- Covers the folded scissors on one side of a pocket tool, and carries the pocket clip.
- Datum: rear pivot on the frame wall's outer face; x forward, y up, z outward.
- The folded scissors reach z 3.8.
- Rear barrel: 4.97 mm with a flat 2.1 mm above its axis, in a round hole in the wall; clip and screw clamp the cover there onto a spacer 4.6 mm thick.
- Wall: 1 mm thick, top edge at y 9.2, lowered to y 6 from x 69.5 to 79.5.
- Behind the wall a spacer offers a slot 1 mm deep, y 3.95 to 6.05, open to the rear at x 79.2 and ending at x 82.9. No screw is available in front.
- The clip's tab, 2.6 mm wide, enters at x 5.1 to 7.6, y 0.
- A nail needs the top edge at x 11 to 22; fingers need the scissors' lower front, ahead of x 60.
- Lightly faceted outside; our dies can't coin.
- Hand grip, sweat. 60,000 a year.

With no front screw, the cover has to hold itself there. It is 1 mm 420 stainless, cut and bent in a progressive die and then hardened.

The face stands 4.6 mm off the wall, 0.8 mm clear of the scissors. A top flange and a small rear foot rest on the wall. At x 70 to 78.4 the flange continues over the wall's lowered edge and bends down inside it. From there a nose 2 mm high runs forward to x 82.5, into the spacer's slot.

The nose, with 0.05 mm above and below it, stops the cover turning about the rear barrel. At the rear, a D-shaped hole with 0.05 mm at the flat keeps the barrel from turning with its screw. A slot 2.8 mm wide takes the clip's tab. The lower front corner is cut away for fingers, and the flange is notched 1.2 mm deep for a nail.

Relief cuts at the bends keep them from tearing. A mill skims the facets 0.1 and 0.2 mm deep. Two windows pierce the face.

The part in CadQuery (millimetres):

```python
"""Near cover."""

import math

import cadquery as cq

TOP = 9.2
PLAY = 0.05
BORE = 5
BARREL_FLAT = 2.1
WALL = 1
COVER_T = 1
COVER_R = 1.5
NEAR_POCKET = 4.6
HOOK_X, NAIL_X = (70, 78.4), (11, 22)  # the hook, and the room for a nail
COVER_X, COVER_LOW = (0.6, HOOK_X[1]), -5.9
FOOT_X, FOOT_Y = -7.2, (-6.6, -3)  # the foot has a straight bend with a relief at each end
Y_COVER, X_FOOT = TOP - COVER_T - COVER_R, FOOT_X + COVER_T + COVER_R  # where the bends begin
COVER_OUTLINE = [
    (COVER_X[0], Y_COVER, 0), (COVER_X[0], 6, 0.6), (-1.2, 6, 0.6), (-1.2, 8.5, 0.3), (-5.6, 4.8, 9), (-7.1, -1.8, 0.5),
    (-4.1, -1.8, 0.55), (-4.1, FOOT_Y[1], 0.55), (X_FOOT, FOOT_Y[1], 0), (X_FOOT, FOOT_Y[0], 0), (-4.1, FOOT_Y[0], 0.5),
    (-3.6, -8.3, 1), (1.5, -8.5, 4), (5, COVER_LOW, 4), (53, COVER_LOW, 4), (62.5, 0, 4), (69.3, 0, 4),
    (COVER_X[1], 5, 2.5), (COVER_X[1], Y_COVER, 0)]
COVER_WINDOWS = [[(13.6, 0.2, 0.6), (29, 0.2, 1), (32.5, 3.6, 0.6), (17, 3.6, 1)],
                 [(35.4, -2.9, 1), (50.3, -2.9, 2), (56, 0.7, 0.8), (38.4, 0.7, 1.5)]]
FACETS = [(0.1, [(15.5, -15), (15.5, -1.1), (55.8, -1.1), (70, -5.5), (70, -15)]),  # depth, and the cutter's path round each
          (0.2, [(14, -15), (14, -8.6), (58, -8.6), (58, -15)])]
FACET_CUTTER_D, FACET_R = 12, 3  # the dies have no coining station, so the facets are skimmed by a mill
TAB_HOLE_X, TAB_W = (5.1, 9), 2.6
NOSE_X, NOSE_Y = 82.5, (4, 6)  # the hook bends down inside the wall, and its nose lies in the front spacer
HOOK = [(HOOK_X[0], Y_COVER, 0), (HOOK_X[0], NOSE_Y[0], 0.6), (NOSE_X, NOSE_Y[0], 0.9), (NOSE_X, NOSE_Y[1], 0.9),
        (HOOK_X[1], NOSE_Y[1], 0.5), (HOOK_X[1], Y_COVER, 0)]
FLANGE_NOTCHES, NOTCH_DEPTH = (NAIL_X, (HOOK_X[0] - 3, HOOK_X[0])), 1.2


def outline(wp, corners):
    """A closed wire through corners of (x, y, radius)."""
    points = [cq.Vector(cx, cy) for cx, cy, _ in corners]
    rounded = []
    for i, corner in enumerate(points):
        radius = corners[i][2]
        u = (points[i - 1] - corner).normalized()
        v = (points[(i + 1) % len(points)] - corner).normalized()
        half = u.getAngle(v) / 2
        reach = radius / math.tan(half)
        middle = corner + (u + v).normalized() * (radius / math.sin(half) - radius)
        rounded.append((radius, corner + u * reach, middle, corner + v * reach))

    wp = wp.moveTo(rounded[-1][3].x, rounded[-1][3].y)
    for radius, start, middle, end in rounded:
        wp = wp.lineTo(start.x, start.y)
        if radius:
            wp = wp.threePointArc(middle, end)
    return wp.close()


def rounded_slot(wp, x0, x1, height, radius):
    """A rounded rectangle from x0 to x1, centred on the x axis."""
    h = height / 2
    return outline(wp, [(x0, -h, radius), (x1, -h, radius), (x1, h, radius), (x0, h, radius)])


def bent(wp, path, thickness, radius):
    """The section of a strip whose middle follows the path, with one square bend."""
    start, corner, end = [cq.Vector(*p) for p in path]
    u = (start - corner).normalized() * (thickness / 2)
    v = (end - corner).normalized() * (thickness / 2)
    section = [(start - v, 0), (corner - u - v, radius + thickness), (end - u, 0),
               (end + u, 0), (corner + u + v, radius), (start + v, 0)]
    return outline(wp, [(p.x, p.y, r) for p, r in section])


def keyed(wp, diameter, flat):
    """A round with a flat toward +y."""
    half = math.sqrt((diameter / 2) ** 2 - flat ** 2)
    return wp.moveTo(-half, flat).threePointArc((0, -diameter / 2), (half, flat)).close()


def key_hole(wp):
    return keyed(wp, BORE + 0.1, BARREL_FLAT + PLAY)


def cover_sketch(wp, near):
    wp = outline(wp, COVER_OUTLINE)
    for window in COVER_WINDOWS:
        wp = outline(wp, window)
    wp = key_hole(wp)
    if near:
        wp = rounded_slot(wp, *TAB_HOLE_X, TAB_W + 0.2, 0.3)
    return wp


def flange_notches(wp):
    """In x and height above the wall."""
    for x0, x1 in FLANGE_NOTCHES:
        wp = rounded_slot(wp, x0, x1, 2 * NOTCH_DEPTH, 0.6)
    return wp


def facet(z, path):
    return (
        cq.Workplane("XY").workplane(offset=z)
        .polyline(path[::-1]).close()
        .offset2D(FACET_CUTTER_D / 2)
        .extrude(2 * FACET_R)
        .faces("<Z").edges().fillet(FACET_R)
    )


pocket = NEAR_POCKET
near = True

z, y, x = pocket + COVER_T / 2, TOP - COVER_T / 2, FOOT_X + COVER_T / 2
cover = cover_sketch(cq.Workplane("XY").workplane(offset=pocket), near).extrude(COVER_T)

flange = bent(cq.Workplane("YZ").workplane(offset=COVER_X[0]),
              [(Y_COVER - 0.2, z), (y, z), (y, 0)], COVER_T, COVER_R).extrude(COVER_X[1] - COVER_X[0])
foot = bent(cq.Workplane("XZ").workplane(offset=-FOOT_Y[1]),
            [(X_FOOT + 0.2, z), (x, z), (x, 0)], COVER_T, COVER_R).extrude(FOOT_Y[1] - FOOT_Y[0])
notches = flange_notches(cq.Workplane("XZ").workplane(offset=-TOP)).extrude(COVER_T)
cover = cover.union(flange).union(foot).cut(notches)

hook_bend = bent(cq.Workplane("YZ").workplane(offset=HOOK_X[0]),
                 [(y, NOTCH_DEPTH), (y, -WALL - COVER_T / 2), (Y_COVER - 0.1, -WALL - COVER_T / 2)],
                 COVER_T, COVER_R).extrude(HOOK_X[1] - HOOK_X[0])
hook = outline(cq.Workplane("XY").workplane(offset=-WALL - COVER_T), HOOK).extrude(COVER_T)
cover = cover.union(hook_bend).union(hook)

for depth, path in FACETS:
    cover = cover.cut(facet(pocket + COVER_T - depth, path))

result = cover
```
